Thin sheet covers lie flat over the drives along both sides of a palletizer's carriage. Each needs supports that stand out level from an upright steel web, 200 a year in all. From the web's face, the covers' two M6 screws come down at 50 and 125 mm, and the underside of the sheet is the seat.

Fitters lean on these covers, so allow 500 N on the outer screw. A moving guide plate comes as near as 142 mm to the web. Screws must go in from above, since nobody can reach a nut underneath.

With 500 N at 125 mm the thickness settles itself. A 30 mm wide strip of 9.53 mm plate bends with 500 × 125 / (30 × 9.53² / 6) = 138 MPa at the web, below the 235 MPa of S235. The same strip in 4.76 mm would see about 550 MPa and fold.

The thick plate also gives each M6 about one and a half diameters of thread, so the covers come off from above with no nuts. The strip is 139 mm long: 14 mm past the outer screw, and 3 mm short of the moving guide plate. It is a plain laser-cut rectangle with two holes tapped in a jig, the same for left and right, and is welded to the web before coating.

The model, in CadQuery:

```python
"""Cover bracket, as on the right side.

X counts from the middle of the machine: the web's face is at x = 770 and the free end at x = 631. The cover's sheet lies on z = 0.
"""

import cadquery as cq

T10 = 9.53
WEB_IN = 770
BRACKET_SCREW_X = (645, 720)
DECK_X = 631

result = (
    cq.Workplane("XY")
    .moveTo((DECK_X + WEB_IN) / 2, 0)
    .rect(WEB_IN - DECK_X, 30)
    .pushPoints([(x, 0) for x in BRACKET_SCREW_X])
    .circle(6 / 2)
    .extrude(-T10)
)
```
